If a glider fails, a spring throws out a steel weight. Until then this part bars the weight, and a burn wire bars this part. Datum: the outer skin of the weight's tube, positive outward.

- Tube: 32 mm outside, 26 mm bore, with an 8.3 mm cross hole.
- Weight: 25.4 mm across, with a vee groove 8 mm wide and 2.3 mm deep, its flanks at 30° to the weight's axis.
- Block on the tube: an 8.3 mm hole in line, its outer face at +5.5 mm. The wire lies across that face.
- The spring pushes the weight along the tube with 39 N.
- When the wire parts, the weight alone must push the part out.
- The wire corrodes away by current, so it must touch no metal.
- Months in sea water.
- 100 a year.

This has to be an insulator that slides wet against steel without swelling tight. Acetal does that, turned from bar.

The inner end is a cone that matches the groove: 8 mm across, 2.3 mm high, flanks at 30°. At that angle the weight's 39 N turns into up to 39 / tan 30° = 68 N outward, far more than the friction in the hole, so the pin cannot lock once the wire is gone. Until then the wire has to hold that push, and its strength is to be tested. A square-ended pin in a square groove would simply stay in shear.

The shank is 8 mm in holes of 8.3 mm, loose enough for some salt and growth. The cone's base ends level with the weight's surface, 3.3 mm inside the tube's skin. The outer end is flat and flush with the block at 5.5 mm, so the wire lies straight across it and touches only plastic. Over all it is 11.1 mm long.

The part in CadQuery (millimetres):

```python
"""Release pin."""

import cadquery as cq

WEIGHT_TUBE_D = 32
WEIGHT_BORE = 26
RELEASE_PIN_D = 8
NOTCH = 2.3
BURN_BLOCK_T = 5.5

# Keeps the burn wire off all metal; when the wire parts, the weight's groove pushes it out. From the tube's skin
r, shoulder = RELEASE_PIN_D / 2, (WEIGHT_BORE - WEIGHT_TUBE_D) / 2 - 0.3
pin = (
    cq.Workplane("XZ")
    .polyline([(0, shoulder - NOTCH), (r, shoulder), (r, BURN_BLOCK_T), (0, BURN_BLOCK_T)])
    .close()
    .revolve(360, (0, 0, 0), (0, 1, 0))
)

result = pin
```
